- Upright at the back of a forklift's load backrest. It ties the top of the frame to its cross rail.
- Datum: the frame's top edge, and the plane of its rear edges.
- The top bar is 12 mm thick, the cross rail lies 400 to 410 below the datum; both end in that rear plane.
- One stay at x = 380 on each side.
- Load: when the mast tilts back 12°, a loose 300 kg top layer leans on the frame with 600 N. Eight uprights share it, so count 100 N at the top of each.
- Behind the plane, a sensor post passes at 31 as the forks shift sideways.
- Fork hooks slide past below, up to 515 under the datum.
- Each hook carries a latch knob, which is held up by hand while the fork is slid. Lifted, it reaches 466 under the datum, and it passes 2 in front of the rear plane.
- 300 a year.

The sensor post leaves 31 mm behind the frame, so the stay is a flat bar laid against the rear edges: 60 x 10 mm. It keeps 21 mm clear of the post. Being behind the frame, it can be welded to the top bar and the cross rail without notching either.

100 N at the top, about 400 mm above the rail, gives 40 N m. The bar's section modulus is 1,000 mm³, so it sees 40 MPa. S235 flat bar is enough, sawn to length with no holes.

It is 420 mm long. It starts 3 mm below the frame's top edge, which leaves a ledge for the weld, and ends 423 mm down, 13 mm below the cross rail, which leaves room for the weld there too. The fork hooks then pass under it with 92 mm to spare.

The latch knobs set this length. Lifted, they pass 2 mm in front of the bar's plane, and the bar ends 43 mm above them, which leaves room for the fingers that hold them up. A 500 mm bar would still clear the hooks, but it would hang 37 mm below the tops of the lifted knobs, and fingers on a knob could be caught as the fork is slid.

The part in build123d (millimetres):

```python
"""Backrest stay. z = 0 is its top end, 3 below the frame's top edge; y = 0 is the plane of the frame's rear edges."""

from build123d import *

with BuildPart() as bar:
    with BuildSketch():
        Rectangle(60, 10, align=(Align.CENTER, Align.MAX))
    extrude(amount=-420)  # the lifted latch knobs, and the fingers on them, pass under it

result = bar.part
```
